- Stiffens the long side of a helicopter's cargo case, near its middle, against bulging when goods lean on it.
- Case side: 1,026 mm long and 205 high, folded from 2.28 mm aluminium sheet.
- Datum: underside of the case.
- The bottom bend ends 4.8 mm up. The lid's rim comes down over the outside to 174 mm.
- The inside must stay smooth, and the wall may not be pierced.
- Up to 150 kg of goods in the case; rain, mud and handling by crews.
- 60 a year, one for each long side.

The inside must stay smooth, so the rib goes outside and is bonded on, which also avoids holes. It is a flat strip of 5052-H32, 20 mm wide and 2.28 thick, the same sheet as the case. Bonded on, it doubles the wall there, and twice the thickness gives eight times the bending stiffness in that strip. A folded channel would be stiffer, but would stand out and catch on things when the case is handled.

It is 166 mm long, from 6 to 172 mm up. So it starts above the bend, where it can lie flat, and stops 2 mm below the lid's rim.

It is laser-cut with 3 mm corners, because a square corner is where a bonded strip starts to peel. Tumbling breaks the edges for the crew's hands, and powder coat protects it.

CAD program (CadQuery, mm):

```python
"""Cargo rib, drawn lying flat: x is the height above the underside of the case, and z points outward from its side."""

import cadquery as cq

TUB_WALL = 2.28
RIB_WIDE = 20
RIB_FROM = 6
RIB_TO = 172

result = (
    cq.Workplane("XY")
    .center((RIB_FROM + RIB_TO) / 2, 0)
    .rect(RIB_TO - RIB_FROM, RIB_WIDE)
    .extrude(TUB_WALL)
    .edges("|Z")
    .fillet(3)
)
```
